A spraying drone's body is a sealed shell in two halves; this is the upper one. Datum: body centre at arm-axis height, nose toward −y, mm.

- Lower half: same plan, with nose 116 wide at y −305, waist ±112, and four diagonal arm ends 80 wide at radius 208. Sealant 0.6 thick at z 0. Seam screws, 5 mm thread-forming, at (±40, −293), (±102, −40), (±35, 164).
- Arm roots: Ø40.4, radius 132 to 199. M5-tapped posts at radius 142 and 192, ±25 across, Ø9.2 at their tops, z 22.5. Each outer post pushes up 1.1 kN and each inner one pulls down 1.0 kN, shared with the lower half. From each root a Ø36 tube runs out through the arm end, on the seam, with 0.6 of sealant round it.
- A 126 x 205 battery lifts out, centred at y 47.5.
- The electronics' plugs, between y −100 and −245, are reached from above; lid screws M3 at (±55, −69), (±41, −278).
- Handles: M5 at (±78, 48), (±78, −186).
- Antennas: M10 studs, 9 long, above the front roots at radius 167; M6 at (±102, −76). Camera: M3 at (±11, −294).
- Pesticide mist, sun. 3,000 a year.

The shell must pass arm loads into its roof and keep mist out. I mould it in PA6-GF30: at 3,000 a year a tool pays, and one shot gives skin, battery well, collars and bosses.

The skin is 2.5 mm and the half is 25 mm high, with 2° of draft outside. Each post stands in a 13.7 mm collar under the roof, so the collar takes the side loads and the screw only the pull. Ribs 2 mm thick tie the collars to each other and to the outer wall, which spreads the 1.1 kN.

The well's wall leaves 2 to 3 mm round the battery at its tightest. The hatch is 96 mm wide and 174 mm long, with four bosses outside it for the lid's inserts.

The M10 antennas sit over the arm roots, whose tops are at z 20.2. A 9 mm stud through the plain roof would hit them, so their seats are raised to z 42, which also leaves room for nut and cable.

CAD program (build123d, mm):

```python
"""Upper frame."""

import functools
import math
from build123d import *

ARMS = {"rear left": 45, "rear right": 135, "front right": 225, "front left": 315}
TUBE_D = 36
SLIT = 0.3  # the rim of each half of the shell stops this short of the arms' axis
DRAFT = 1
LEAST_DRAFT = 0.55
CLEAR = {3: 3.4, 4: 4.5, 5: 5.5, 6: 6.6}
FRAME_H, WALL, FRAME_DRAFT, FRAME_EDGE = 25, 2.5, 2, 5
SOCKET_R, SOCKET_HALF, WAIST, NOSE_Y, NOSE_HALF, CHEEK = 208, 40, 112, -305, 58, (68, -205)
RIB, RIB_DEEP, BOSS_D, BEAD, SEAM_SCREWS = 2, 4, 10.5, 2 * SLIT, [(40, -293), (102, -40), (35, 164)]  # the bead of sealant fills the seam
SLEEVE_D = 40.4
SLEEVE_ENDS = (132, 199)
SLEEVE_RIBS = (172, 184)
POSTS = (142, 192)
POST_HALF = 25
COLLAR = (13.7, 9.6)
WELL, WELL_Y = (132, 209), 47.5
SPRUE_D = 6
FRAME_SPRUE = (0, -60.6)
HATCH = [(48, -88, 12), (48, -180, 100), (34, -262, 12)]
HOSE_SLOT_AT = (94, 5)
CABLE_HOLE = 8
AERIAL_R = 167
AERIAL_SEAT_D = 38
AERIAL_SEAT_Z = 42
WHIP_AT = (102, -76)
WHIP_STUD = 6
SENSORS = {"Height radar": (-270, 20, (12, -289)), "Camera": (-294, 11, (0, -294))}  # under and on top of the nose: y, half the screw spacing, and the cable's hole
BRIM_SCREWS = [(55, -69), (41, -278)]
HANDLE_X = 78
HANDLE_BOLTS = (48, -186)
sin, cos, tan = (lambda a, f=f: f(math.radians(a)) for f in (math.sin, math.cos, math.tan))
X = Vector(1, 0, 0)
Z = Vector(0, 0, 1)
CUT, KEEP = Mode.SUBTRACT, Mode.INTERSECT


def on_arm(angle, r, across=0):
    return r * cos(angle) - across * sin(angle), r * sin(angle) + across * cos(angle)


def both_sides(points):
    return [*points, *((-p[0], *p[1:]) for p in reversed(points))]


ROOT_POSTS = [(r, s * POST_HALF) for r in POSTS for s in (1, -1)]
ROOT_BOLTS = [on_arm(a, *at) for a in ARMS.values() for at in ROOT_POSTS]
SEAM_BOLTS = both_sides(SEAM_SCREWS)
GRIP_BOLTS = [(s * HANDLE_X, y) for s in (1, -1) for y in HANDLE_BOLTS]
AERIALS = [on_arm(ARMS[arm], AERIAL_R) for arm in ("front left", "front right")]


def outline(points, inset=0):
    """A polygon; a third number rounds that corner."""
    if sum(a[0] * b[1] - a[1] * b[0] for a, b in zip(points, [*points[1:], points[0]])) < 0:
        points = points[::-1]
    with BuildSketch() as sketch:
        Polygon(*(p[:2] for p in points), align=None)
        for x, y, *r in points:
            if r and r[0]:
                fillet(sketch.vertices().sort_by_distance((x, y, 0))[0], r[0])
        if inset:
            offset(amount=-inset, kind=Kind.INTERSECTION)
    return sketch.sketch


def pad(length, width, r, x=0, y=0):
    with BuildSketch() as sketch:
        with Locations((x, y)):
            RectangleRounded(length, width, r) if r else Rectangle(length, width)
    return sketch.sketch


def discs(d, places=((0, 0),)):
    with BuildSketch() as sketch:
        with Locations(*places):
            Circle(d / 2)
    return sketch.sketch


def rise(sketch, z0, z1, draft=0, mode=Mode.ADD, edge=0):
    """Extrudes from height z0 to z1, up or down, narrowing by the draft; edge rounds the far end."""
    with BuildPart() as feature:
        extrude(sketch, abs(z1 - z0), dir=Z, taper=draft)
        if edge:
            fillet(feature.faces().sort_by(Axis.Z)[-1].edges(), edge)
    add(Pos(0, 0, z0) * (feature.part if z1 > z0 else feature.part.mirror(Plane.XY)), mode=mode)


def rod(at, way, d, length, mode=Mode.ADD):
    add(Solid.make_cylinder(d / 2, length, Plane(Vector(at), z_dir=way)), mode=mode)


def frame_plan(inset=0):
    front, rear = ARMS["front left"], ARMS["rear left"]
    waist_y = WAIST - SOCKET_HALF / sin(45)
    return outline(both_sides([
        (NOSE_HALF, NOSE_Y, 18), (*CHEEK, 40), (*on_arm(front, SOCKET_R, -SOCKET_HALF), 12), (*on_arm(front, SOCKET_R, SOCKET_HALF), 12),
        (WAIST, -waist_y, 50), (WAIST, waist_y, 50), (*on_arm(rear, SOCKET_R, -SOCKET_HALF), 12), (*on_arm(rear, SOCKET_R, SOCKET_HALF), 12)]), inset)


def well_plan(grow=0):
    return pad(WELL[0] + 2 * grow, WELL[1] + 2 * grow, 8 + grow, 0, WELL_Y)


@functools.cache
def frame_shell():
    """What both halves of the frame share, rim down: skin, battery well, collars for the arms' roots, and bosses that meet across the seam."""
    roof, (collar, seat) = FRAME_H - WALL, COLLAR
    with BuildPart() as part:
        rise(frame_plan(), SLIT, FRAME_H, FRAME_DRAFT, edge=FRAME_EDGE)
        rise(frame_plan(WALL), SLIT, roof, FRAME_DRAFT, CUT, edge=FRAME_EDGE - WALL)
        rise(well_plan(WALL + 0.4), roof + 0.5, SLIT, DRAFT)
        rise(well_plan(0.4), FRAME_H, 0, DRAFT, CUT)
        with BuildPart() as ribs:
            with PolarLocations(0, len(ARMS), 45):
                for r in SLEEVE_RIBS:
                    rise(pad(RIB, 2 * POST_HALF, 0, r), roof + 1, roof - RIB_DEEP + 0.5, DRAFT)
                for s in (1, -1):
                    rise(pad(SOCKET_R - POSTS[0], RIB, 0, (SOCKET_R + POSTS[0]) / 2, s * POST_HALF), roof + 1, roof - RIB_DEEP, DRAFT)
                    for r in POSTS:
                        rise(pad(RIB, SOCKET_HALF - POST_HALF, 0, r, s * (SOCKET_HALF + POST_HALF) / 2), roof + 1, roof - RIB_DEEP, DRAFT)
                rod((SLEEVE_ENDS[0], 0, 0), X, SLEEVE_D + 0.2, SLEEVE_ENDS[1] - SLEEVE_ENDS[0], CUT)
            for y in (-30, 30):
                for s in (1, -1):
                    rise(pad(WAIST - WELL[0] / 2 - 2, RIB, 0, s * (WAIST + WELL[0] / 2) / 2, y + HOSE_SLOT_AT[1]), roof + 1, roof - 6, DRAFT)
            rise(frame_plan(WALL / 2), SLIT, roof + 1, FRAME_DRAFT, KEEP, edge=FRAME_EDGE - WALL / 2)
        rise(discs(collar, ROOT_BOLTS), roof + 0.5, roof - RIB_DEEP, DRAFT)
        rise(discs(seat, ROOT_BOLTS), roof - RIB_DEEP, roof, FRAME_DRAFT, CUT)
        rise(discs(CLEAR[5], ROOT_BOLTS), roof, FRAME_H, mode=CUT)
        rise(discs(SPRUE_D, [FRAME_SPRUE]), roof + 0.5, SLIT, 0.6)
        rise(discs(BOSS_D, SEAM_BOLTS + GRIP_BOLTS), roof + 0.5, 0, 0.6)
        rise(discs(CLEAR[5] + 0.5, GRIP_BOLTS), 0, FRAME_H, LEAST_DRAFT, CUT)
        with PolarLocations(0, len(ARMS), 45):
            rod((SLEEVE_ENDS[1], 0, 0), X, TUBE_D + 2 * BEAD, SOCKET_R - SLEEVE_ENDS[1] + 4, CUT)
    return part.part


def sensor_holes(piece, z0, z1):
    y, half, cable_at = SENSORS[piece]
    rise(discs(CLEAR[3], both_sides([(half, y)])), z0, z1, mode=CUT)
    rise(discs(CABLE_HOLE, [cable_at]), z0, z1, mode=CUT)


@functools.cache
def make_upper_frame():
    roof = FRAME_H - WALL
    with BuildPart() as part:
        add(frame_shell())
        rise(discs(CLEAR[5] + 0.5, SEAM_BOLTS), 0, FRAME_H, LEAST_DRAFT, CUT)
        sensor_holes("Camera", roof, FRAME_H)
        rise(outline(both_sides(HATCH)), FRAME_H, roof - 1, DRAFT, CUT)
        rise(discs(AERIAL_SEAT_D, AERIALS), FRAME_H, AERIAL_SEAT_Z, 3)
        rise(discs(AERIAL_SEAT_D - 2 * WALL + 1.6, AERIALS), roof - 15, AERIAL_SEAT_Z - WALL, 3, CUT)
        rise(discs(10.4, AERIALS), roof, AERIAL_SEAT_Z, mode=CUT)
        rise(discs(WHIP_STUD + 0.4, both_sides([WHIP_AT])), roof, FRAME_H, mode=CUT)
        rise(discs(8, both_sides(BRIM_SCREWS)), roof + 0.5, FRAME_H - 9, DRAFT)  # bosses for the canopy's inserts
        rise(discs(4, both_sides(BRIM_SCREWS)), FRAME_H, FRAME_H - 7, mode=CUT)
    return part.part


result = make_upper_frame()
```
